Middle gear of a three-stage toy gearbox, two boxes to a car: 200,000 a year.

It turns freely on a fixed 2 mm steel pin. Both its partners are nylon gears on one shaft, 9.5 mm from the pin. Measured along the pin from the case's first wall:
- 0.9 to 6.7 mm: the output gear, 28 teeth, which this part drives
- 7.0 to 13.5 mm: the input pinion, 14 teeth, which drives this part
- 10.5 mm: the second wall

Teeth are module 0.5, 20°, with profile shift +0.3 on pinions and −0.3 on wheels. The stage pair must reduce 4.8:1 in all.

A stalled motor puts 34 N mm through the part. A track that jams at full speed may put about 180 N mm through it for an instant. There is grease, and some dust.

Equal centre distances fix the tooth sums: 9.5 mm at module 0.5 means 38 teeth in each mesh. That gives a 24-tooth wheel against 14 and a 10-tooth pinion against 28, and 24/14 x 28/10 = 4.8.

I mould both as one piece in acetal, which runs well against nylon. The pinion is 7.1 mm long and the wheel 2.7 mm wide. With a 0.3 mm thrust hub the part is 10.1 mm long, which leaves 0.4 mm of end float.

The bore is 2.15 mm along the pinion and opens to about 2.5 mm under the wheel, so the part bears along its pinion, which has the greater load. The wheel, with 34 / 6 = 6 N on its tooth at stall, overhangs that bearing.

At stall the pinion's tooth carries 34 / 2.5 = 14 N over 5.8 mm, about 17 MPa. A jam could bring some 90 MPa if one tooth takes it all, which is above acetal's strength. That case has to be tested first.

The part in CadQuery (millimetres):

```python
"""Second cluster. z = 0 is the pinion's free end, 0.2 mm past the case's first wall when the end float is shared equally; z runs toward the second wall."""

import math
import cadquery as cq

DRAFT = 0.6  # degrees, on moulded walls
LEAD_IN = 0.3  # chamfer of bores and spigots
MODULE, SHIFT, BACKLASH = 0.5, 0.3, 0.1
SECOND_Z = (24, 10)
SECOND_Y = (5.5, 12.6, 15.3, 15.6)
GEAR_PIN_D = 2


def gear(teeth, wheel, z0, z1):
    """Involute teeth of 20 degrees. A pinion has a tooth on the x axis, a wheel a gap. Both gears of this part are thinned by half the backlash."""
    thinned = BACKLASH / 2
    shift, pitch, angle = -SHIFT if wheel else SHIFT, MODULE * teeth / 2, math.radians(20)
    base, tip, root = pitch * math.cos(angle), pitch + MODULE * (1 + shift), pitch - MODULE * (1.25 - shift)
    middle, step = (base + tip) / 2, math.tau / teeth

    def involute(r):
        return math.sqrt((r / base) ** 2 - 1) - math.acos(base / r)

    def half(r):
        return (MODULE * (math.pi / 2 + 2 * shift * math.tan(angle)) - thinned) / (2 * pitch) + involute(pitch) - involute(r)

    def at(r, a):
        return r * math.cos(a), r * math.sin(a)

    first = wheel / 2 * step
    outline = cq.Workplane("XY", origin=(0, 0, z0)).moveTo(*at(root, first - half(base)))
    for k in range(teeth):
        a = first + k * step
        outline = (
            outline.lineTo(*at(base, a - half(base)))
            .threePointArc(at(middle, a - half(middle)), at(tip, a - half(tip)))
            .lineTo(*at(tip, a + half(tip)))
            .threePointArc(at(middle, a + half(middle)), at(base, a + half(base)))
            .lineTo(*at(root, a + half(base)))
        )
        if k < teeth - 1:
            outline = outline.lineTo(*at(root, a + step - half(base)))
    return outline.close().extrude(z1 - z0)


def cluster(teeth, levels, bore):
    """A pinion from z = 0, then a wheel, then a thrust hub."""
    pinion, wheel, hub = (z - levels[0] for z in levels[1:])
    thrust_hub = cq.Workplane("XY", origin=(0, 0, wheel)).circle(bore / 2 + 1.2).extrude(hub - wheel)
    mouth = LEAD_IN - 0.1
    relief = bore / 2 + 0.2
    bore_cut = (
        cq.Workplane("XZ")
        .polyline([
            (0, 0),
            (bore / 2 + mouth, 0),
            (bore / 2, mouth),
            (bore / 2, pinion),  # it runs on the length of its pinion
            (relief - (hub - pinion) * math.tan(math.radians(DRAFT)), pinion),
            (relief, hub),
            (0, hub),
        ])
        .close()
        .revolve(360, (0, 0), (0, 1))
    )
    return (
        gear(teeth[1], False, 0, pinion)
        .union(gear(teeth[0], True, pinion, wheel))
        .union(thrust_hub)
        .cut(bore_cut)
    )


result = cluster(SECOND_Z, SECOND_Y, GEAR_PIN_D + 0.15)
```
